Bottom half of a toy submarine's flooded outer hull, 100,000 a year. Millimetres; x aft from 1 mm behind the bow collar's front edge, z up from the hull axis.
- Top half: seam z -1.5; four 2 x 6 tapping screws, x 3.4 and 68.2, y ±23.
- Dry hull to carry: radius 19.3, x 1.7-67.9.
- Its flange and the stern cap's lug: radius 21.2, x 0.55-1.7 and 68.5-70.7. The lug, 5.6 wide, turns 20°.
- Propeller: 15 across, vertical axis x 38, z -29 to -32. It lifts water, which must leave upward at the sides. Its grille hooks over a rim, radius 9.2, z -25.
- Thrusters: shafts y ±26, z -18.5; flat seats 8.5 from them, sloping 56°, x 55-71; wire spigots 4.6 x 3.4, x 59.4.
- Lamps: y ±28.7, z -24, leaning 30°; spigots x 14.7-21.7.
- Ballast screws 3.5 x 9.5: x 22.1 and 56.5, y ±4.4.
- Bait-arm socket: 2.2 x 6.2, x 15.4.
Knocks: 20 N.

So many interfaces in one piece call for moulding, and ABS takes knocks, tapping screws and cement. The walls are 1.2 mm.

Two baffles at x 25 and 51 do two jobs: they carry the dry hull and turn the propeller's water into the sponsons. These reach out to y ±27 and open upward. The duct's bore is 16.5 mm at the blades, which leaves them about 0.75 mm. Slots outside its 1 mm wall let the grille's hooks up to the rim.

Each thruster gets a flat pad, 0.3 mm proud of the belly, so that cement bears over the whole seat, also where it crosses the round stern collar. Each lamp arm is a channel that opens downward, so the mould forms it without a slide and the lamp's spigot is glued inside it.

The ballast screws have bosses as tall as the screws are long. Three 2 mm holes in the keel flood and drain the bays beyond the baffles.

The part in CadQuery (millimetres):

```python
"""Lower shell."""

import math
import cadquery as cq

WALL = 1.2
CORNER_R, ROOT_R = 0.6, 0.4  # inside corners: between walls, and at the roots of ribs and bosses
SHUT_OFF = 3.5  # degrees from the pull, of the edges along which a mould's halves shut on each other
SIDES = (-1, 1)
BARREL_R = 21.3
BORE_R = BARREL_R - WALL
COLLAR_R = 22.6
GROOVE_R = COLLAR_R - WALL
BOW_X, STERN_X = -1, 72
BARREL_X = (7, 65)
SEAM_Z = -1.5
PANEL_LINE_X = 56
LUG_X, LUG_Y = (3.4, 68.2), 23
LUG_LENGTH, LUG_FACE, LUG_OUT = 7.2, 4.2, 25.9
LUG_FOOT = (-14, -8)  # bow, stern
LUG_PILOT = 0.45
UNLOCK_ANGLE = 20
BAYONET_WIDTH, BAYONET_STOP = 5.6, 2
CRADLE_X = (8.3, 63.7)
SHOULDER = (21.1, -10)
KEEL, KEEL_X = (8.5, -29), (13, 63)
BELLY_ANGLE = math.degrees(math.atan2(SHOULDER[1] - KEEL[1], SHOULDER[0] - KEEL[0]))
DIVE_X = 38
SPONSON_LENGTH, SPONSON_Y, SPONSON_KNEE, SPONSON_BEVEL = 27, 27, (25, -13), 0.5
DIVE_FLOOR = (11, -31.7)
DUCT_R, DUCT_WALL, DUCT_TOP = 8.2, 1, -25
BAFFLE_X, BAFFLE_TOP, BAFFLE_NOTCH_Y = (DIVE_X - 13, DIVE_X + 13), -7, 10.1
GRILLE_HOOKS = (45, 135)
HOOK_WIDTH, HOOK_THICKNESS = 4, 1  # of the grille's hooks, halfway along their taper
DRAINS, DRAIN_D = [(16.2, -6.2), (16.2, 6.2), (60, 0)], 2
BALLAST = [(x, side * 4.4) for x in (22.1, 56.5) for side in SIDES]
BAIT_SOCKET_X, BAIT_SOCKET = 15.4, (2.2, 6.2)
INNER_R = 19.3
POD_Y = 26
POD_Z = -18.5
PYLON_X, PYLON_HALF, POD_WIRE_X = (54.6, 65.4), 3.6, 59.4
PYLON_TAIL_X = 71.2
PYLON_SPIGOT = (4.6, 3.4)
PYLON_PAD = 0.3
PYLON_TOP = (POD_Y - SHOULDER[0]) * math.sin(math.radians(BELLY_ANGLE)) + (SHOULDER[1] - POD_Z) * math.cos(math.radians(BELLY_ANGLE)) - PYLON_PAD - 0.03
LAMP_Y, LAMP_Z, LAMP_LEAN = 28.7, -24, 30
LAMP_WALL = 1.1
ARM_X, ARM_TOP, ARM_END = (13.4, 23), 7.2, 8.3
ARM_ROOT_Z = -12.4
LAMP_WIRE_X = sum(ARM_X) / 2
LAMP_WINDOW = (6, 3.3)
HULL_PILOT = 1.6
BALLAST_SCREW, BALLAST_PILOT = (3.5, 9.5), 2.8


def plan(x0, x1, half, z, corner=0, y=0):
    """A rectangle at height z, with rounded corners if asked."""
    wire = cq.Wire.makePolygon([(x0, y - half, z), (x1, y - half, z), (x1, y + half, z), (x0, y + half, z)], close=True)
    return wire.fillet2D(corner, wire.Vertices()) if corner else wire


def loft(*sections):
    """A solid with straight flanks through the sections."""
    return cq.Workplane(obj=cq.Solid.makeLoft(list(sections), True))


def prism(section, height, taper):
    """A section raised to that height, with draft."""
    return cq.Workplane(obj=section).toPending().extrude(height, taper=taper)


def cone(bottom, top, height, at):
    """An upright cone that stands on a point."""
    return cq.Workplane(obj=cq.Solid.makeCone(bottom, top, height, cq.Vector(*at)))


def rod(radius):
    """A long cylinder along the hull's axis."""
    return cq.Workplane("YZ").circle(radius).extrude(2 * STERN_X, both=True)


def closed(profile):
    """A profile (x, radius) closed along its axis."""
    return [(profile[0][0], 0), *profile, (profile[-1][0], 0)]


def half_turn(profile):
    """The lower half of the body that a profile (x, radius) describes."""
    return cq.Workplane("XY").polyline(closed(profile)).close().revolve(180, (0, 0, 0), (-1, 0, 0))


def lean(height):
    """How far a shut-off steps aside over that height."""
    return height * math.tan(math.radians(SHUT_OFF))


def lamp_place(side):
    return cq.Location((0, side * LAMP_Y, LAMP_Z), (1, 0, 0), -side * LAMP_LEAN)


def pod_place(side):
    return cq.Location((0, side * POD_Y, POD_Z), (1, 0, 0), side * BELLY_ANGLE)


def barrel_profile():
    front, rear = BARREL_X
    return [(BOW_X, BORE_R), (BOW_X + 0.5, COLLAR_R - 0.9), (BOW_X + 1.4, COLLAR_R), (front - 0.8, COLLAR_R), (front - 0.2, COLLAR_R - 0.5), (front, BARREL_R),
            (PANEL_LINE_X - 0.25, BARREL_R), (PANEL_LINE_X, BARREL_R - 0.2), (PANEL_LINE_X + 0.25, BARREL_R),
            (rear - 0.4, BARREL_R), (rear - 0.2, COLLAR_R - 0.6), (rear + 0.4, COLLAR_R), (STERN_X - 0.5, COLLAR_R), (STERN_X - 0.15, COLLAR_R - 0.35), (STERN_X, BORE_R)]


def bore_profile():
    """A groove in each collar, for the nose's flange and the cover's lugs, and two cradles for the inner hull"""
    seat, pad = INNER_R + 0.05, BORE_R - 0.4
    return [(BOW_X - 20, BORE_R), (0.35, BORE_R), (0.5, GROOVE_R), (5.4, GROOVE_R), (5.6, BORE_R),
            (CRADLE_X[0] - 0.7, BORE_R), (CRADLE_X[0] - 0.4, seat), (CRADLE_X[0] + 0.4, seat), (CRADLE_X[0] + 0.6, pad), (25, pad), (26, BORE_R),
            (CRADLE_X[1] - 0.7, BORE_R), (CRADLE_X[1] - 0.4, seat), (CRADLE_X[1] + 0.4, seat), (CRADLE_X[1] + 0.7, BORE_R),
            (66.2, BORE_R), (66.4, GROOVE_R), (STERN_X - 1.4, GROOVE_R), (STERN_X - 1.25, BORE_R), (STERN_X + 20, BORE_R)]


def collar_fittings(up):
    """What stands in the collars' grooves of the upper (1) or lower (-1) shell, the notch that lets a bayonet lug in, and the gaps in the cradles"""
    open_y = GROOVE_R * math.sin(math.radians(UNLOCK_ANGLE)) + BAYONET_WIDTH / 2 * math.cos(math.radians(UNLOCK_ANGLE))
    fillings = cq.Workplane("XY")
    for x in LUG_X:
        for side in SIDES:
            backing = [(side * (BORE_R + 0.08), -3 * up), (side * (BORE_R - 0.1), 10 * up), (side * LUG_OUT, 10 * up), (side * LUG_OUT, -3 * up)]
            fillings = fillings.union(cq.Workplane("YZ", origin=(x, 0, 0)).polyline(backing).close().extrude(3.2, both=True))
    for y in (BAYONET_WIDTH / 2 + 0.05 + BAYONET_STOP / 2, -open_y - BAYONET_STOP / 2):
        fillings = fillings.union(cq.Workplane("XY", origin=(LUG_X[1], up * y, up * GROOVE_R)).box(5.6, BAYONET_STOP, 12))
    fillings = fillings.cut(rod(BORE_R))
    notch = (
        cq.Workplane("XY", origin=(STERN_X, -up * (open_y + 4) / 2, up * GROOVE_R))
        .box(3.4, open_y - 4, 12)
        .intersect(rod(GROOVE_R))
    )
    # the gaps let water into the grooves and air out
    gaps = [loft(plan(x0, x1, 2.6, up * (INNER_R - 1)), plan(x0, x1, 2.5, up * COLLAR_R)).intersect(rod(BORE_R - 0.02))
            for x0, x1 in ((CRADLE_X[0] - 1, CRADLE_X[0] + 5), (CRADLE_X[1] - 1, CRADLE_X[1] + 1))]
    return fillings, [notch, *gaps]


def lug(x, side, z):
    """A screw lug with slanting flanks, from the seam to that height."""
    def section(at, less):
        flank = [(LUG_LENGTH / 2 - less, BORE_R - 4), (LUG_LENGTH / 2 - less, COLLAR_R - 1), (LUG_FACE / 2 - less, LUG_OUT - less)]
        points = [(x + dx, side * y, at) for dx, y in (*flank, *((-dx, y) for dx, y in reversed(flank)))]
        wire = cq.Wire.makePolygon(points, close=True)
        return wire.fillet2D(0.6, [v for v in wire.Vertices() if abs(v.Y) > LUG_OUT - 1])

    return loft(section(SEAM_Z, 0), section(z, 0.12))


def belly(inset):
    """The hull under the seam with its sponsons, or with an inset the room inside."""
    top = SEAM_Z + bool(inset)
    slant = inset / math.sin(math.radians(BELLY_ANGLE)) - inset / math.tan(math.radians(BELLY_ANGLE))
    front, rear = BARREL_X[0] + 0.1 + inset, BARREL_X[1] - 0.5 - inset
    corner, sponson_corner = (0.8, 0.8) if inset else (1.6, 1.5)
    body = loft(
        plan(front, rear, BARREL_R - 0.02 - inset, top, corner),
        plan(front + 0.2, rear - 0.2, SHOULDER[0] - inset, SHOULDER[1] + 0.3 * inset, corner),
        plan(KEEL_X[0] + inset, KEEL_X[1] - inset, KEEL[0] - slant, KEEL[1] + inset, corner),
    )
    half = SPONSON_LENGTH / 2 - inset
    rim = [(0, top)] if inset else [(SPONSON_BEVEL, top), (0, top - SPONSON_BEVEL)]
    sponsons = loft(
        *(plan(DIVE_X - half + less, DIVE_X + half - less, SPONSON_Y - inset - less, z, sponson_corner - less) for less, z in rim),
        plan(DIVE_X - half + 0.1, DIVE_X + half - 0.1, SPONSON_Y - 0.1 - inset, SEAM_Z - 1.5, sponson_corner),
        plan(DIVE_X - half + 0.7, DIVE_X + half - 0.7, SPONSON_KNEE[0] - inset, SPONSON_KNEE[1] + 0.4 * inset, sponson_corner),
        plan(DIVE_X - half + 2, DIVE_X + half - 2, DIVE_FLOOR[0] - 0.5 * inset, DIVE_FLOOR[1] + inset, sponson_corner),
    )
    if inset:
        body = body.faces("<Z").edges().fillet(CORNER_R)
        sponsons = sponsons.faces("<Z").edges().fillet(CORNER_R)
    return body.union(sponsons)


def grille_hooks(profile, root, tip):
    """Four strips of a ring about the duct's axis, whose width goes from root to tip (half width, z)."""
    strips = cq.Workplane("XY")
    for angle in GRILLE_HOOKS:
        strip = loft(*(plan(-2 * DUCT_R, 2 * DUCT_R, half, z) for half, z in (root, tip)))
        strips = strips.union(strip.rotate((0, 0, 0), (0, 0, 1), angle))
    return cq.Workplane("XZ").polyline(profile).close().revolve(360, (0, 0, 0), (0, 1, 0)).intersect(strips)


def lower_room():
    fillings, openings = collar_fittings(-1)
    floor, duct = DIVE_FLOOR[1], DUCT_R + DUCT_WALL
    slot = [(duct + 0.08, floor), (duct + HOOK_THICKNESS + 0.9, floor), (duct + HOOK_THICKNESS + 1, floor + 2), (duct + 0.08 * (1 - 2 / (DUCT_TOP - floor)), floor + 2)]
    ballast_boss = (
        cq.Workplane("XZ")
        .polyline([(0, 0), (3.6, 0), (3.6, WALL), (3.1, WALL), (2.95, BALLAST_SCREW[1]), (0, BALLAST_SCREW[1])])
        .close()
        .revolve(360, (0, 0, 0), (0, 1, 0))
        .edges(cq.selectors.RadiusNthSelector(1))
        .fillet(ROOT_R)
    )
    room = half_turn(bore_profile()).cut(fillings)
    for opening in openings:
        room = room.union(opening)
    room = room.union(belly(WALL))
    for x in BAFFLE_X:  # the baffles carry the inner hull, and send the dive propeller's water up through the sponsons
        room = room.cut(loft(plan(x - 0.7, x + 0.7, BARREL_R, floor), plan(x - 0.45, x + 0.45, BARREL_R, BAFFLE_TOP)))
        room = room.edges().filter(lambda e: abs(e.Center().x - x) < 0.7 and e.Center().z < BAFFLE_TOP - 0.1).fillet(ROOT_R)
    room = room.union(half_turn([(BAFFLE_X[0] - 2, INNER_R + 0.05), (BAFFLE_X[1] + 2, INNER_R + 0.05)]))
    for side in SIDES:  # the thrusters' wires lie in these notches
        room = room.union(prism(plan(BAFFLE_X[0] - 2, BAFFLE_X[1] + 2, 0.9, -18.4, y=side * BAFFLE_NOTCH_Y), 3, -2))
    room = room.cut(cone(duct + 0.08, duct, DUCT_TOP - floor, (DIVE_X, 0, floor)))
    room = (
        room.edges()
        .filter(lambda e: e.geomType() == "CIRCLE" and e.radius() > DUCT_R and abs(e.Center().z - floor - WALL) < 0.01)
        .fillet(ROOT_R)
    )
    # slots for the grille's hooks
    room = room.union(grille_hooks(slot, (HOOK_WIDTH / 2 + 0.4, floor), (HOOK_WIDTH / 2 + 0.45, floor + 2)).translate((DIVE_X, 0, 0)))
    for x, y in BALLAST:
        room = room.cut(ballast_boss.translate((x, y, KEEL[1])))
    # leads the propeller into the duct
    room = room.union(cone(DUCT_R - 0.05, DUCT_R + 0.35, 0.6, (DIVE_X, 0, DUCT_TOP - 0.6)))
    x0, x1, half = BAIT_SOCKET_X - BAIT_SOCKET[0] / 2 - 1, BAIT_SOCKET_X + BAIT_SOCKET[0] / 2 + 1, BAIT_SOCKET[1] / 2 + 1
    return room.cut(loft(plan(x0 - 3, x1 + 0.1, half + 0.1, KEEL[1]), plan(x0 - 3, x1, half, KEEL[1] + 4)))


def lamp_window(side):
    """An upright opening in the slanting belly behind the arm, for the lamp's wires and the air"""
    _, y, z = (lamp_place(side) * cq.Location((0, -side * 14.4, 1.6))).toTuple()[0]
    length, width = LAMP_WINDOW
    window = prism(plan(LAMP_WIRE_X - length / 2 - 0.08, LAMP_WIRE_X + length / 2 + 0.08, width / 2 + 0.08, z - 5, y=y), 10, 0.7)
    return window.union(prism(plan(LAMP_WIRE_X - length / 2 - 0.12, LAMP_WIRE_X + length / 2 + 0.12, 1.3, z - 1, y=y + side * width / 2), 3, 0.7))  # blunts its upper edge


def pylon_pad(side):
    """The flat seat of a thruster's pylon, which runs on over the stern collar"""
    (_, upper_y, upper_z), (_, lower_y, lower_z) = (
        (pod_place(side) * cq.Location((0, side * y, PYLON_TOP + 0.03))).toTuple()[0] for y in (PYLON_HALF, -PYLON_HALF))
    section = [(upper_y, upper_z), (lower_y, lower_z), (lower_y - side * 4, lower_z), (lower_y - side * 4, SEAM_Z), (upper_y + side * 0.12, SEAM_Z)]
    return cq.Workplane("YZ", origin=(PYLON_X[0] + 0.8, 0, 0)).polyline(section).close().extrude(PYLON_TAIL_X - PYLON_X[0] - 0.6)


def pylon_window(side):
    """It takes the pylon's spigot, square to the belly."""
    length, width = PYLON_SPIGOT
    seat = cq.Plane(pod_place(side) * cq.Location((POD_WIRE_X, 0, PYLON_TOP + 0.03)))
    return cq.Workplane(seat).box(length + 0.1, width + 0.1, PYLON_PAD + WALL + 0.02, centered=(True, True, False))


def arm_web(side):
    """The top of the lamp's arm where it runs forward into the bow lug."""
    points = [(x, -side * (ARM_END + y)) for x, y in ((LUG_X[0] + 1.5, 1.6), (ARM_X[0] + 0.8, 0.3), (ARM_X[0] + 0.8, 7.7), (LUG_X[0] + 1.5, 7.7))]
    top = cq.Plane(lamp_place(side) * cq.Location((0, 0, ARM_TOP - 0.1)))
    return cq.Workplane(top).polyline(points).close().extrude(-WALL)


def arm_channel(side):
    """The hollow of the lamp's arm, which takes the lamp's spigot"""
    channel = loft(*(plan(ARM_X[0] + wall, ARM_X[1] - wall, 3, z, y=-side * (ARM_END + 2.1))
                     for wall, z in ((WALL, -LAMP_WALL - 0.1), (WALL + 0.15, ARM_TOP - WALL))))
    channel = channel.faces(">Z").edges().fillet(CORNER_R)
    return cq.Workplane(obj=channel.val().moved(lamp_place(side)))


shell = half_turn(barrel_profile())
shell = shell.cut(cq.Workplane("XY", origin=(0, 0, SEAM_Z)).box(4 * STERN_X, 4 * STERN_X, 10, centered=(True, True, False)))
shell = shell.union(belly(0))
for side in SIDES:
    for x, foot in zip(LUG_X, LUG_FOOT):
        shell = shell.union(lug(x, side, foot))
    shell = shell.union(pylon_pad(side))
    # The lamp's arm: a channel that opens downward, under a pad that leans the other way than the belly
    arm, y, half = cq.Plane(lamp_place(side)), -side * (ARM_END + 4), 4
    body = loft(
        plan(ARM_X[0] + 0.2, ARM_X[1] - 0.2, half, -LAMP_WALL, y=y),
        plan(*ARM_X, half, ARM_TOP - 0.8, y=y),
        plan(ARM_X[0] + 0.6, ARM_X[1] - 0.6, half, ARM_TOP, y=y),
    )
    shell = shell.union(cq.Workplane(obj=body.val().moved(lamp_place(side))))
    shell = shell.union(arm_web(side))
    shell = (
        shell.edges()
        .filter(lambda e: abs(e.Center().x - ARM_X[0]) < 0.2 and abs(arm.toLocalCoords(e.Center()).z - (ARM_TOP - 0.1 - WALL)) < 0.01)
        .fillet(ROOT_R)  # under the web
    )
    pad = ((SEAM_Z, BORE_R, BARREL_R + 0.02), (ARM_ROOT_Z, BORE_R - 3.5, BARREL_R + 0.15))
    shell = shell.union(loft(*(plan(BARREL_X[0] - 1, ARM_X[1] + lean(z - ARM_ROOT_Z), (outer - inner) / 2, z, y=side * (inner + outer) / 2) for z, inner, outer in pad)))
    shell = shell.cut(arm_channel(side))
shell = shell.cut(lower_room())
for side in SIDES:  # the bow lugs are cored out from below
    half, y = LUG_FACE / 2 - WALL, side * (LUG_OUT - WALL - 4.1)
    hollow = prism(plan(LUG_X[0] - half - 0.25, LUG_X[0] + half + 0.25, 4, LUG_FOOT[0], y=y), LUG_FOOT[1] - LUG_FOOT[0] - 0.3, 1)
    shell = shell.cut(hollow.cut(rod(COLLAR_R + 0.05)))
shell = shell.cut(cone(DUCT_R + 0.08, DUCT_R, DUCT_TOP - DIVE_FLOOR[1], (DIVE_X, 0, DIVE_FLOOR[1])))  # dive duct
for x in LUG_X:
    for side in SIDES:
        shell = shell.union(cone(1.68, 1.38, LUG_PILOT, (x, side * LUG_Y, SEAM_Z)))  # pilot
        shell = shell.cut(cone(HULL_PILOT / 2 - 0.03, HULL_PILOT / 2 + 0.03, 5.8, (x, side * LUG_Y, SEAM_Z + LUG_PILOT - 5.8)))
for x, y in BALLAST:
    shell = shell.cut(cone(BALLAST_PILOT / 2 + 0.04, BALLAST_PILOT / 2 - 0.06, BALLAST_SCREW[1], (x, y, KEEL[1])))
# flood and drain the bays beyond the baffles
shell = shell.cut(cq.Workplane("XY", origin=(0, 0, KEEL[1])).pushPoints(DRAINS).circle(DRAIN_D / 2).extrude(WALL))
x0, x1, half = BAIT_SOCKET_X - BAIT_SOCKET[0] / 2, BAIT_SOCKET_X + BAIT_SOCKET[0] / 2, BAIT_SOCKET[1] / 2
shell = shell.cut(loft(plan(x0 - 0.05, x1 + 0.05, half + 0.05, KEEL[1]), plan(x0, x1, half, KEEL[1] + 4)))  # socket for the bait arm
for side in SIDES:
    shell = shell.cut(pylon_window(side)).cut(lamp_window(side))

result = shell
```
